- The frame of a 17-bit optical encoder: it holds spindle bearings, light source and circuit board in line. Sizes in mm, z rearward along the axis.
- Seat: flat at z = 149 with a 48 bore; M3 screws on a 67 circle at 90°, 180° and 300°. It must fit one way only, then turn 7° each way to be set to the motor's poles.
- Two ball bearings, 16 outside, bonded in between z = 156 and 168.
- Coupling hub: 36 across, turns at z = 148.3 to 154.3.
- Code disc: 42 across, front face z = 171. Light source: seat at z = 164, radius 17, at 90°; base 5.4 across, its leads toward the front and then outward.
- Board: 60 across, rests at z = 173.5, M3 on a 52 circle at 30°, 150° and 270°.
- Cover inside: 76 across.
- About 93 °C; 6,000 yearly.

Bearings, posts and lamp seat at several heights make this a die casting, in A380. Only the working faces, slots and threads are cut.

The spigot, 47.92, and the bearing bore, 16.02, are turned in one chucking, because any offset between them would load the coupling. A lip of 13.6 bore stops the rear bearing.

The flange is 74 across and 4 thick. Its three slots allow 8° each way. Their uneven spacing follows the screws, so the body goes in one way only.

A bell, 41.5 inside and 48 outside, surrounds the coupling hub and carries the bearing boss on a web. Three posts rise to z = 173.5, milled level, with blind M3 threads. They pass the disc's rim with over 1.5 to spare.

The lamp sits in a milled 5.5 seat on its own pad, and a cast channel takes its leads outward. Draft is 1.5° on the posts and 2.5° on most cored walls.

The part in CadQuery (millimetres):

```python
"""Encoder body."""

import math
import cadquery as cq

STOCK = 0.6  # left on pressure die-cast faces that are machined
DRAFT = 1.5
CORE_DRAFT = 2.5
SLIP = 0.08  # play of a spigot
TAP_DRILL = {3: 2.5, 4: 3.3, 5: 4.2, 6: 5, 8: 6.8}
CLEAR = {3: 3.4, 4: 4.5, 6: 6.6, 8: 9}
PAD_Z = 146.5
BREAK_T = 2.5
BREAK_Z = PAD_Z + BREAK_T
BREAK_BORE = 48
BODY_FLANGE_D = 74
BODY_FLANGE_T = 4
BODY_SPIGOT_L = 2
BODY_BELL = (41.5, 48)  # over the coupling: inside, outside
BODY_WEB = 3
BODY_BOSS_D = 22.5
POST_D = 6.5
LED_BOSS = 9
LEAD_CHANNEL = (13, 2.8)
BODY_PCD = 67
BODY_ANGLES = (90, 180, 300)  # uneven, so that it goes in one way only
BODY_SWING = 16  # degrees of slot, to set it to the poles
SMALL_BEARING = (8, 16, 5)
SMALL_BEARING_Z = 156
SPACER = (13, 1.1)  # bore, length
SMALL_WAVE = (15.6, 12.8, 0.2, 0.9)  # spreads the outer rings with 20 N, so that the pair has no play; free, it stands 1.9
SMALL_BEARING_END = SMALL_BEARING_Z + 2 * SMALL_BEARING[2] + SPACER[1] + SMALL_WAVE[3]
BODY_LIP = (13.6, 1)
TRACK_R = 17
LED_Z = 164
LED_SEAT = (5.5, 1)
POST_PCD = 52
POST_ANGLE = 30
POST_THREAD = (6.2, 8)
BOARD_Z = 173.5


def tan(degrees):
    return math.tan(math.radians(degrees))


def polar(radius, degrees):
    return radius * math.cos(math.radians(degrees)), radius * math.sin(math.radians(degrees))


def draft(height):
    """How far a cored wall leans over that height."""
    return height * tan(CORE_DRAFT)


def turned(*points):
    """A half section (radius, z), revolved about z. A third number rounds that corner; a negative one chamfers it."""
    profile = cq.Workplane("XZ").moveTo(*points[0])
    for k, (a, b, *size) in enumerate(points[1:], 1):
        if not size:
            profile = profile.lineTo(a, b)
            continue
        here = cq.Vector(a, b)
        back, ahead = ((cq.Vector(*points[n % len(points)][:2]) - here).normalized() for n in (k - 1, k + 1))
        radius = size[0]
        reach = radius / math.tan(back.getAngle(ahead) / 2) if radius > 0 else -radius
        start, end = here + back * reach, here + ahead * reach
        profile = profile.lineTo(start.x, start.y)
        if radius > 0:
            middle = here + (back + ahead).normalized() * (math.hypot(reach, radius) - radius)
            profile = profile.threePointArc((middle.x, middle.y), (end.x, end.y))
        else:
            profile = profile.lineTo(end.x, end.y)
    return profile.close().revolve(360, (0, 0, 0), (0, 1, 0))


def tapped(d, thread, drilled):
    """A blind tapped hole with the drill's point, down from the origin."""
    core = TAP_DRILL[d] / 2
    return turned((0, 0), (d / 2, 0), (d / 2, -thread), (core, -thread), (core, -drilled), (0, -drilled - core / tan(70)))


POSTS = [polar(POST_PCD / 2, POST_ANGLE + 120 * k) for k in range(3)]
BODY_NOSE = BREAK_Z - BODY_SPIGOT_L
BODY_FLANGE_END = BREAK_Z + BODY_FLANGE_T
BODY_BOSS_END = SMALL_BEARING_END + BODY_LIP[1]
BODY_FACE = [(20, BODY_NOSE), ((BREAK_BORE - SLIP) / 2, BODY_NOSE, -0.5), ((BREAK_BORE - SLIP) / 2, BREAK_Z), (BODY_FLANGE_D / 2 + 1, BREAK_Z)]
BODY_BORE = [(SMALL_BEARING[1] / 2 + 0.31, SMALL_BEARING_Z), (SMALL_BEARING[1] / 2 + 0.01, SMALL_BEARING_Z + 0.3),
             (SMALL_BEARING[1] / 2 + 0.01, SMALL_BEARING_END), (BODY_LIP[0] / 2, SMALL_BEARING_END), (BODY_LIP[0] / 2, BODY_BOSS_END + 1)]
BODY_CORED = [(0, BODY_NOSE - STOCK), (BODY_BELL[0] / 2 + draft(SMALL_BEARING_Z - BODY_NOSE), BODY_NOSE - STOCK), (BODY_BELL[0] / 2, SMALL_BEARING_Z, 1),
              (SMALL_BEARING[1] / 2 - STOCK / 2, SMALL_BEARING_Z), (SMALL_BEARING[1] / 2 - STOCK * 1.5, SMALL_BEARING_END - STOCK),
              (BODY_LIP[0] / 2 - STOCK + draft(2), SMALL_BEARING_END - STOCK), (BODY_LIP[0] / 2 - STOCK, BODY_BOSS_END), (0, BODY_BOSS_END)]


def body_casting():
    nose, face, web, led = BODY_NOSE - STOCK, BREAK_Z - STOCK, SMALL_BEARING_Z + BODY_WEB, LED_Z + LED_SEAT[1]
    spigot, rim = BREAK_BORE / 2 + STOCK, BODY_FLANGE_D / 2
    bell, boss, post = BODY_BELL[1] / 2, BODY_BOSS_D / 2, BOARD_Z + STOCK - BODY_FLANGE_END + 1
    casting = turned((0, nose), (spigot, nose), (spigot + draft(BODY_SPIGOT_L), face, 0.8), (rim, face),
                     (rim - draft(BODY_FLANGE_T), BODY_FLANGE_END), (bell + draft(web - BODY_FLANGE_END), BODY_FLANGE_END, 1.5),
                     (bell, web, 2), (boss + draft(BODY_BOSS_END - web), web, 1.5), (boss, BODY_BOSS_END, 1), (0, BODY_BOSS_END))
    posts = (
        cq.Workplane("XY", origin=(0, 0, BODY_FLANGE_END - 1))
        .pushPoints(POSTS)
        .circle(POST_D / 2 + post * tan(DRAFT))
        .extrude(post, taper=DRAFT)
    )
    # carries the LED
    led_boss = (
        cq.Workplane("XY", origin=(0, TRACK_R - LED_BOSS / 2, web - 1))
        .slot2D(2 * LED_BOSS, LED_BOSS, 90)
        .extrude(led - web + 1, taper=CORE_DRAFT)
    )
    # where the LED's boss meets the bearing boss, and where it meets the web
    at_boss = cq.selectors.BoxSelector((-5, 9, web - 0.1), (5, 13, led + 0.1))
    at_web = cq.selectors.BoxSelector((-5, 13, web - 0.1), (5, 22, web + 0.1))
    casting = casting.union(posts).union(led_boss).edges(at_boss + at_web).fillet(0.8)
    # for its leads
    channel = (
        cq.Workplane("XY", origin=(0, TRACK_R + LED_BOSS / 2, led))
        .slot2D(*LEAD_CHANNEL, 90)
        .extrude(web - led, taper=CORE_DRAFT)
    )
    return casting.cut(channel).cut(turned(*BODY_CORED))


body = (
    body_casting()
    .cut(turned(*BODY_FACE, (BODY_FACE[-1][0], 140), (BODY_FACE[0][0], 140)))
    .cut(turned((0, SMALL_BEARING_Z), *BODY_BORE, (0, BODY_BORE[-1][1])))
    .cut(cq.Workplane("XY", origin=(0, 0, BOARD_Z)).circle(BODY_FLANGE_D / 2).extrude(5))
)

inner, outer, swing = (BODY_PCD - CLEAR[3]) / 2, (BODY_PCD + CLEAR[3]) / 2, BODY_SWING / 2
slot = (
    cq.Workplane("XY", origin=(0, 0, BREAK_Z))
    .moveTo(*polar(inner, -swing))
    .threePointArc((inner, 0), polar(inner, swing))
    .tangentArcPoint(polar(outer, swing), relative=False)
    .threePointArc((outer, 0), polar(outer, -swing))
    .tangentArcPoint(polar(inner, -swing), relative=False)
    .close()
    .extrude(BODY_FLANGE_T)
)
for angle in BODY_ANGLES:
    body = body.cut(slot.rotate((0, 0, 0), (0, 0, 1), angle))

for x, y in POSTS:
    body = body.cut(tapped(3, *POST_THREAD).translate((x, y, BOARD_Z)))

led_seat = cq.Workplane("XY", origin=(0, TRACK_R, LED_Z)).circle(LED_SEAT[0] / 2).extrude(LED_SEAT[1])
result = body.cut(led_seat)
```
